Holds a 12 kg starter battery down in its tray on a machine that drives over rough ground. Measure from the tray's upright back and the battery's top, with y from the battery's middle.

- The battery starts 0.5 mm from the back and is 175 mm deep.
- Its two terminals stand 140 mm out, at y ±78. Their clamps reach in to y ±66 and must stay clear of metal.
- Two M6 screws go through the back, 28 mm above the battery, at y ±16.
- Battery heights vary by a millimetre or two, and the clamp must still press.
- On a rebound the battery pushes up with 120 N.
- Removed with one tool for a battery change; 60 a year.

An angle does this: one leg on the tray's back, the other on the battery. It is cut from 3 mm S235 and folded once.

The lower leg reaches 110 mm. The battery's centre is 88 mm out, so the clamp presses beyond it and the battery can't tip up at the front. It ends well short of the terminals, and at 56 mm wide it keeps 38 mm from each terminal clamp sideways.

The rebound bends the fold with 120 N × 88 mm = 10.6 N m. Over 56 mm of width that is 10,600 / (56 × 3.04² / 6) = 123 MPa. The same moment runs up the leg to the screws, where the two 6.6 mm slots leave 42.8 mm of width: 10,600 / (42.8 × 3.04² / 6) = 161 MPa. That is the most the clamp sees, and S235 yields at 235. Sheet of 1.9 mm would see over 400 there and stay bent.

The screws pass through upright slots with 3 mm of travel each way. The fitter pushes the clamp down on the battery and tightens. The upright leg is 42 mm high, and the front corners are rounded to 8 mm for the hands.

The part in OpenSCAD (millimetres):

```openscad
// Battery clamp.

$fn = 96;

T3 = 3.04;
BEND_RADIUS = 4;
CLEAR_6 = 6.6;  // holes that screws pass through
CLAMP_SCREWS = [-16, 16];
CLAMP_WIDTH = 56;
CLAMP_REACH = 110;
// over the battery; the slots let the clamp be pressed down on it
CLAMP_SCREW_RISE = 28;
CLAMP_BACK = 42;
CLAMP_SLOT = 6;
CORNER_RADIUS = 8;
eps = 0.01;

// From the outside corner of a fold to where the sheet starts to bend.
function setback(thickness, angle = 90, radius = BEND_RADIUS) =
    (radius + thickness) * tan(abs(angle) / 2);

function arc(centre, radius, start, end, steps = 24) =
    [for (i = [0 : steps])
        let (a = start + (end - start) * i / steps)
        centre + radius * [cos(a), sin(a)]];

// The bent sheet seen from the side: x along the foot, y up the back.
module angle_profile(reach, back) {
    edge = setback(T3);
    polygon(concat(
        [[reach, 0], [reach, T3]],
        arc([edge, edge], BEND_RADIUS, 270, 180),
        [[T3, back], [0, back]],
        arc([edge, edge], BEND_RADIUS + T3, 180, 270)
    ));
}

// The angle seen from above, with the foot's free corners rounded.
module angle_plan(width, reach) {
    hull() {
        translate([-eps, -width / 2])
            square([setback(T3), width]);
        for (side = [-1, 1])
            translate([reach - CORNER_RADIUS, side * (width / 2 - CORNER_RADIUS)])
                circle(r = CORNER_RADIUS);
    }
}

// An angle whose foot lies on z = 0 and whose back stands on x = 0.
module wall_angle(width, reach, back) {
    intersection() {
        rotate([90, 0, 0])
            linear_extrude(height = width + 2, center = true)
                angle_profile(reach + 1, back);
        translate([0, 0, -1])
            linear_extrude(height = back + 2)
                angle_plan(width, reach);
    }
}

// An upright slot through the back.
module screw_slot() {
    hull()
        for (z = [-CLAMP_SLOT / 2, CLAMP_SLOT / 2])
            translate([-eps, 0, z])
                rotate([0, 90, 0])
                    cylinder(d = CLEAR_6, h = T3 + 2 * eps);
}

difference() {
    wall_angle(CLAMP_WIDTH, CLAMP_REACH, CLAMP_BACK);
    for (y = CLAMP_SCREWS)
        translate([0, y, CLAMP_SCREW_RISE])
            screw_slot();
}
```
